The waste pipe of a plastic rinse tank sticks out level from the tank's rear wall and carries a flange at its end. This part braces the pipe from above, so that the flange and the line bolted to it do not bend the pipe's joint at the wall.

Distances are from the wall's outer face and from the top of the pipe.

- Wall: upright, flat polypropylene.
- Pipe: polypropylene, 60.3 mm outside, square to the wall. A weld bead of up to 6 mm runs round it at the wall.
- Flange: its hub begins 98 mm out and its face is 133 mm out.
- A shelf overhangs the pipe, with its underside 141 mm up.
- Load: the 0.29 kg flange, and whatever the plant's flexible waste line adds; no figure is given for that.
- Surroundings: 15 to 60 °C, splashes of dilute acid and caustic soda.
- The shop welds by hand and has 12.7 and 19.05 mm sheet offcuts.
- Quantity: 20 a year.

A downward load on the flange tries to peel the top of the pipe's joint off the wall. The pipe alone gives that joint a height of 60 mm. A gusset reaching 102 mm up the wall makes it 162 mm, so the same moment pulls at the top with about 60 / 162 = 0.37 of the force. The waste line's load is unknown, so the welds remain to be tested with the line fitted.

Polypropylene welds to both neighbours and withstands the splashes. The outline is flat, so it is routed from a 12.7 mm offcut. On the round pipe that thickness leaves a gap of only 0.7 mm at each side, which the weld fills.

The foot runs 76 mm along the pipe and stops 22 mm short of the flange's hub, leaving room to weld round its end. The inner corner is cut off 10 × 10 mm to clear the pipe's 6 mm bead. The sloping edge ends in 12.7 mm blunt tips at the wall and on the pipe.

The model, in FreeCAD:

```python
"""Gusset, lying flat: x = 0 is the wall's outer face and y = 0 the top of the pipe; -x runs out from the wall, +y up it."""

import FreeCAD as App
import Part
from FreeCAD import Vector

IN = 25.4
DIVIDER = 0.5 * IN  # thickness of the sheet
GUSSET_L, GUSSET_H, GUSSET_TIP, GUSSET_RELIEF = 3 * IN, 4 * IN, 0.5 * IN, 10  # the relief clears the pipe's bead
GUSSET = [(-GUSSET_L, 0), (-GUSSET_RELIEF, 0), (0, GUSSET_RELIEF), (0, GUSSET_H), (-GUSSET_TIP, GUSSET_H), (-GUSSET_L, GUSSET_TIP)]
outline = GUSSET
thickness = DIVIDER

points = [Vector(x, y, 0) for x, y in outline]
sheet = Part.Face(Part.makePolygon(points + points[:1])).extrude(Vector(0, 0, thickness))

result = sheet
Part.show(result)
```
